The left aileron of a small foam drone fills a gap in the wing from 270 to 520 mm out from the aircraft's centre and continues the wing's section, which ends about 33 mm behind the hinge line. Measured from that line, at the station 400 mm out, a nylon hinge strip runs from 126 mm inboard to 116 mm outboard, with a 0.7 mm leaf that reaches 5 mm back; a control horn sits 4 mm inboard, on a seat 4.6 mm below the line, with a base of 17 × 10 mm that starts 4 mm behind it and an upright tang 8 × 2 mm and 2.5 mm high, which stands midway across the base and starts 9 mm behind the line. It swings 25 degrees each way under up to 2.8 N of air load. 3,000 a year are needed.

With 2.8 N spread over a quarter of a metre, the surface needs low mass and a true section more than strength. Bead foam, moulded, gives both and matches the wing.

It is 247.6 mm long, which leaves 1.2 mm at each end, and its front face stands 1.2 mm behind the hinge line so that the strip's web is free to bend. The section is the wing's own, with a trailing edge 2.4 mm thick, since beads don't fill a thinner one.

The hinge leaf glues into a slot 0.8 mm high and 4 mm deep along nearly the whole length, so the load enters evenly. A slide in the mould forms it.

The horn gets a flat recess of 17.4 × 10.4 mm in the underside and a narrow pocket above it for the tang. The recess spreads the pushrod's force over the foam, and the pocket keeps the horn square to the hinge.

CAD program (CadQuery, mm):

```python
"""Aileron left.

x points forward, y to the left from the aircraft's centre, and z up.
The hinge line runs through (-64, 400, 85.3), and 5.5 degrees forward toward the wing's tip.
"""

import math
import cadquery as cq

GLUE = 0.05  # bond line
WING = [
    (64, 58, -146, 24), (100, 57, -132, 23), (150, 56, -122, 22), (206, 54, -115, 21), (300, 52, -106, 20),
    (400, 50, -97, 18), (480, 48, -89, 16), (520, 46, -85, 14), (545, 41, -82, 13), (567, 29, -79, 10),
    (585, 6, -75, 7), (595, -26, -72, 4), (600, -60, -70, 2)]
WING_Z, INCIDENCE, CAMBER = 84, 1.5, 0.25  # camber as a share of the thickness
TRAILING_EDGE = 2.4
AILERON_SPAN, AILERON_SWEEP = (270, 520), 5.5
HINGE_GAP = 1.2
HINGE_LEAF = (5, 0.7)
HORN_T = 2
HORN_Y = -4
AILERON = dict(hinge=cq.Location((-64, 400, 85.3), (0, 0, -AILERON_SWEEP)), seat=-4.6, strip=(-126, 116), overrun=0.2)


def tan(degrees):
    return math.tan(math.radians(degrees))


def slab(x, y, z, at=cq.Location((0, 0, 0))):
    """A box between limits."""
    return (
        cq.Workplane(cq.Plane(at))
        .transformed(offset=(sum(x) / 2, sum(y) / 2, sum(z) / 2))
        .box(abs(x[1] - x[0]), abs(y[1] - y[0]), abs(z[1] - z[0]))
    )


def even(rows, count):
    """Rows at even steps, on curves through the given ones that never overshoot them."""
    steps = [math.hypot(b[0] - a[0], max(abs(v - u) for u, v in zip(a[1:3], b[1:3]))) for a, b in zip(rows, rows[1:])]
    rates = [[(v - u) / h for u, v in zip(a, b)] for a, b, h in zip(rows, rows[1:], steps)]
    slopes = [rates[0], *([2 * p * q / (p + q) if p * q > 0 else 0 for p, q in zip(a, b)] for a, b in zip(rates, rates[1:])), rates[-1]]
    out = []
    for i in range(count):
        s, k = i * sum(steps) / (count - 1), 0
        while k < len(steps) - 1 and s > steps[k]:
            s, k = s - steps[k], k + 1
        t, h = s / steps[k], steps[k]
        out.append([(1 + 2 * t) * (1 - t) ** 2 * a + t * (1 - t) ** 2 * h * p + t * t * (3 - 2 * t) * b + t * t * (t - 1) * h * q
                    for a, b, p, q in zip(rows[k], rows[k + 1], slopes[k], slopes[k + 1])])
    return out


def airfoil_points(y, nose, tail, thick, camber=0.0, z=0.0, incidence=0.0, edge=TRAILING_EDGE):
    """A NACA four-digit section across y, from the trailing edge along the underside and back over the top."""
    points = []
    for k in range(-10, 11):
        u = (k / 10) ** 2
        half = 5 * thick * (0.2969 * u ** 0.5 - 0.126 * u - 0.3516 * u ** 2 + 0.2843 * u ** 3 - 0.1036 * u ** 4) + edge / 2 * u
        x = nose + (tail - nose) * u
        points.append(cq.Vector(x, y, z + x * tan(incidence) + 4 * camber * thick * u * (1 - u) + math.copysign(half, k)))
    return points


def wing_section(*row):
    """The section as a wire, with a blunt trailing edge."""
    points = airfoil_points(*row, CAMBER, WING_Z, INCIDENCE)
    return cq.Wire.assembleEdges([
        cq.Edge.makeSpline(points, parameters=list(range(21))),
        cq.Edge.makeLine(points[-1], points[0]),
    ])


def hinge_slot(link, side):
    """The slot for the hinge strip, on the fixed (1) or the moving (-1) side."""
    (reach, thick), (start, end) = HINGE_LEAF, link["strip"]
    return slab(
        (0, side * (reach + 0.2)), (start - link["overrun"], end + link["overrun"]),
        (-thick / 2 - GLUE, thick / 2 + GLUE), link["hinge"])


def horn_seat(link):
    seat = link["hinge"] * cq.Location((0, HORN_Y, link["seat"]))
    return slab((-21.2, -3.8), (-5.2, 5.2), (-5, 0), seat).union(
        slab((-17.1, -8.9), (-HORN_T / 2 - GLUE, HORN_T / 2 + GLUE), (0, 2.6), seat))


def behind_hinge(link, start, span):
    """All that lies behind start, measured from the hinge line, between two stations."""
    return slab((-80, start), (-300, 300), (-20, 20), link["hinge"]).intersect(
        slab((-700, 100), span, (-50, 150)))


def wing_panel():
    return cq.Workplane(obj=cq.Solid.makeLoft([wing_section(*row) for row in even(WING, 32)]))


result = (
    behind_hinge(AILERON, -HINGE_GAP, (AILERON_SPAN[0] + 1.2, AILERON_SPAN[1] - 1.2))
    .intersect(wing_panel())
    .cut(hinge_slot(AILERON, -1))
    .cut(horn_seat(AILERON))
)
```
